Needed: 200 a year of the piece that joins a robot's last reducer to any standard tool. Measured back from the tool's face, the reducer's output is 56 mm across and ends at z -17, with eight M4 threads 9 mm deep at 22 mm radius, and the reducer's fixed case ends at z -22. The front must follow ISO 9409-1-50-4-M6 (four M6 on a 50 mm circle, a 6 mm pin on the same circle, a 31.5 mm recess), carry 20 kg with peaks of 73 N m about its axis and 175 N m across it, stand release spray, and offer a 6 mm hole in the rim, opposite the pin at z -12, for a zeroing gauge.

Two patterns of holes share one small disc, so the first task is to keep them apart. The M6 threads and the pin stand at multiples of 45° on 25 mm radius, and I turn the M4 screws by 22.5° between them. That leaves 2.6 mm of metal between a counterbore and its neighbour.

Steel C45 would suit M6 threads that see many tool changes, but it would have to be blackened. Blackening holds off rust only while it is oiled, and water-based release spray washes the oil away: the rim and the gauge's hole would rust. So I choose stainless steel 1.4057, bought as quenched and tempered bar, which is as strong and needs no coating in the fits. It is turned to 63 mm diameter and 20 mm thickness, then drilled and left bare.

A 3 mm recess in the back centres it on the reducer's output, and the rim still clears the fixed case by 2 mm. The M4 heads are sunk 8 mm so that the tool seats flat, with 9 mm left under them. At 73 N m each screw must hold 73 / 0.022 / 8 = 415 N by friction. At 175 N m the most loaded sees 4 x 175 / (8 x 0.044) = 2 kN, below an M4's preload in a high class.

The part in OpenSCAD (millimetres):

```openscad
// Tool flange.

$fn = 96;
eps = 0.01;

// M4 clearance hole and screw head, M6 thread
CLEAR_4 = 4.5;
SINK_4 = 8;
PITCH_6 = 1;
TAP_DRILL_6 = 5;
LEAD = 0.5;

FLANGE_OUT = 117;
ZERO_GAUGE = 6;
J6_OUTPUT_D = 56;
J6_OUTPUT_Z = 24;
NOSE = 76;
// Stainless steel 1.4057, quenched and tempered, left bare: release spray would wash the oil off blackened steel
FLANGE_D = 63;
FLANGE_PILOT = 31.5;
FLANGE_BORE = 16;
FLANGE_BACK = NOSE + J6_OUTPUT_Z - FLANGE_OUT - 3;

module polar(r, count, start = 0) {
    for (k = [0 : count - 1])
        rotate([0, 0, start + 360 * k / count])
            translate([r, 0, 0])
                children();
}

// Hole down from z = 0
module drilled(d, depth) {
    translate([0, 0, -depth])
        cylinder(d = d, h = depth + eps);
}

module tapped(m, drill, pitch, depth) {
    drilled(m, depth);
    drilled(drill, depth + 2 * pitch);
}

// Seat down from z = 0, with a lead-in chamfer
module fit(d, depth) {
    r = d / 2;
    rotate_extrude()
        polygon([[0, eps], [r + LEAD, eps], [r + LEAD, 0], [r, -LEAD], [r, -depth], [0, -depth]]);
}

module blank() {
    r = FLANGE_D / 2;
    rotate_extrude()
        polygon([[0, FLANGE_BACK], [r - LEAD, FLANGE_BACK], [r, FLANGE_BACK + LEAD],
                 [r, -LEAD], [r - LEAD, 0], [0, 0]]);
}

module tool_flange() {
    difference() {
        blank();

        translate([0, 0, FLANGE_BACK - eps])
            cylinder(d = FLANGE_BORE, h = -FLANGE_BACK + 2 * eps);

        // Seats for the reducer's output and the tool's pilot
        translate([0, 0, FLANGE_BACK])
            mirror([0, 0, 1])
                fit(J6_OUTPUT_D, 3);
        fit(FLANGE_PILOT, 6);

        // Screws into the reducer's output
        polar(22, 8, 22.5) {
            drilled(CLEAR_4, -FLANGE_BACK - 3 + eps);
            drilled(SINK_4, 8);
        }

        // Tool screws and dowel
        polar(25, 4, 45)
            tapped(6, TAP_DRILL_6, PITCH_6, 11);
        translate([0, 25, 0])
            drilled(6, 7);

        // Zero gauge
        translate([0, -FLANGE_D / 2, -12])
            rotate([90, 0, 0])
                drilled(ZERO_GAUGE, 6);
    }
}

tool_flange();
```
